Three buttons on top of a desktop charger work three switches on a board below. Design the moving part between finger and switch. Datum in mm: underside of the roof, centre of the middle button, x toward the rear.
- Roof 2 thick, with three openings 7.3x15.5 along y at 21 pitch.
- Switch tops 2 below the datum, under each opening's centre; 1.6 N, 0.25 travel.
- Circuit board 9 below the datum.
- Screw bosses, 4.6 across at their lower end and slightly thicker at the roof, at x 0, y ±34, join roof and board.
- Free room in x: -7.2 to 7 at roof level.
- Total force under 3 N; no rattle; one press must not work a neighbour.
- Hand assembly, no extra fasteners, 100,000 a year.

With hand assembly and no fasteners allowed, one moulding for all three keys beats three loose ones. It is ABS, which bends well enough for short spring arms.

A frame of one rail and four rungs carries the keys. Each key hangs on its own arm, 1.4 mm square and about 13 mm long, so a press stays with that key. The arm adds an estimated 0.4 N to the switch's 1.6 N.

Rings at both ends slip over the screw bosses and locate the bar. Four legs stand on the circuit board and hold the frame up against the roof, while a deeper rib stiffens the rail. Legs that just fill the 9 mm have nothing in hand for tolerance. If they come out 0.1 mm short the frame is loose, and as all four stand at x 4, its rail side sags and can rattle. The two middle legs are therefore 0.2 mm longer, so that the board bows slightly and presses the frame to the roof. That puts the middle switch about 0.2 mm further from its key and adds about 0.15 N to the press, which at about 2.15 N stays well under 3 N.

The keys end flush with the roof, with 0.25 mm round them in the openings. They are cored to 1.4 mm walls, and a thin web across each core reaches down to 0.3 mm above its switch, before the board bows.

CAD program (CadQuery, mm):

```python
"""Key bar. Origin on the underside of the roof."""

from math import radians, tan
import cadquery as cq

WALL = 2
DRAFT = 1
PLAY = 0.2
TOP = 41
ROOF = TOP - WALL
EDGE = 0.6
KEY_X = 84
KEY_L = 6.8
KEY_W = 15
KEY_R = 1.6
KEY_PITCH = 21
KEYS = [-KEY_PITCH, 0, KEY_PITCH]
BAR_T, ARM_W, RUNG_W, RAIL_H, KEY_RIM, KEY_SLOT, EYE_D, STEM_T = 1.4, 1.4, 2.4, 2.8, 0.7, 1, 7.2, 1
KEY_LASH = 0.3  # between a key's web and its switch
LEG_PRELOAD = 0.2  # the middle legs are longer by this, bow the board and press the frame to the roof
SWITCH_H = 7
PANEL_Z = 30
BOSS_D = 4.6
PANEL_SCREWS = [(x, y) for x in (KEY_X, 130.5) for y in (-34, 34)]


def run(rise, angle):
    return rise * tan(radians(angle))


def block(x0, x1, width, z0, z1, draft=DRAFT, y=0, r=0):
    """A drafted block, full size at z0."""
    plane = cq.Plane(((x0 + x1) / 2, y, z0), (1, 0, 0), (0, 0, z1 - z0))
    if r:
        profile = cq.Sketch().rect(x1 - x0, width).vertices().fillet(r).reset()
        base = cq.Workplane(plane).placeSketch(profile)
    else:
        base = cq.Workplane(plane).rect(x1 - x0, width)
    return base.extrude(abs(z1 - z0), taper=draft)


def post(at, d, z0, z1, draft=0.5):
    """A drafted round, d across at z0."""
    height = abs(z1 - z0)
    cone = cq.Solid.makeCone(
        d / 2, d / 2 - run(height, draft), height, cq.Vector(*at, z0), cq.Vector(0, 0, z1 - z0)
    )
    return cq.Workplane(obj=cone)


ARM_X = KEY_L / 2 + KEY_RIM + KEY_SLOT + ARM_W / 2
RUNGS = [(i - 1.5) * KEY_PITCH for i in range(4)]


def key_form():
    """Three keys, each on a spring arm of one frame."""
    eyes = [(0, y) for x, y in PANEL_SCREWS if x == KEY_X]
    arm_end = KEY_W / 2 - KEY_SLOT
    arm_l = (KEY_PITCH + KEY_W) / 2 - KEY_SLOT

    def plate(points):
        return cq.Workplane("XY", origin=(0, 0, -BAR_T)).pushPoints(points)

    # frame and arms
    bar = (
        plate([(-ARM_X, 0)]).rect(ARM_W, 3 * KEY_PITCH).extrude(BAR_T)
        .union(plate([(0, y) for y in RUNGS]).rect(2 * ARM_X + ARM_W, RUNG_W).extrude(BAR_T))
        .union(plate([(ARM_X, y + arm_end - arm_l / 2) for y in KEYS]).rect(ARM_W, arm_l).extrude(BAR_T))
        .union(
            plate([((ARM_X + ARM_W) / 2, y + arm_end - RUNG_W / 2) for y in KEYS])
            .rect(ARM_X, RUNG_W)
            .extrude(BAR_T)
        )
    )
    for y in KEYS:
        rim = plate([(0, y)]).rect(KEY_L + 2 * KEY_RIM, KEY_W + 2 * KEY_RIM).extrude(BAR_T)
        bar = bar.union(rim.edges("|Z").fillet(KEY_R))
    bar = bar.union(plate(eyes).circle(EYE_D / 2).extrude(BAR_T))
    bar = bar.cut(plate(eyes).circle(BOSS_D / 2 + PLAY).extrude(BAR_T))

    for y in KEYS:
        key = block(-KEY_L / 2, KEY_L / 2, KEY_W, 0, WALL, y=y, r=KEY_R)
        bar = bar.union(key.faces(">Z").edges().fillet(0.3))
    return bar


bar = key_form()

web_z = PANEL_Z + SWITCH_H + KEY_LASH - ROOF
web_run = run(1 - web_z, 0.5)
for y in KEYS:  # cored, with a web across that reaches down to the switch
    bar = bar.cut(
        block(BAR_T - KEY_L / 2, KEY_L / 2 - BAR_T, KEY_W - 2 * BAR_T, -BAR_T, WALL - BAR_T, y=y, r=EDGE)
    )
    bar = bar.union(
        block(1 - KEY_L / 2 - web_run, KEY_L / 2 - 1 + web_run, STEM_T + 2 * web_run, 1, web_z, 0.5, y)
    )

# rib under the rail
bar = bar.union(block(-ARM_X - ARM_W / 2, ARM_W / 2 - ARM_X, 3 * KEY_PITCH, -BAR_T, -RAIL_H))

for y in RUNGS:  # legs on the circuit board
    preload = LEG_PRELOAD if abs(y) < KEY_PITCH else 0
    bar = bar.union(post((KEY_L / 2 + EDGE, y), RUNG_W - 0.4, -BAR_T, PANEL_Z - ROOF - preload))

result = bar
```
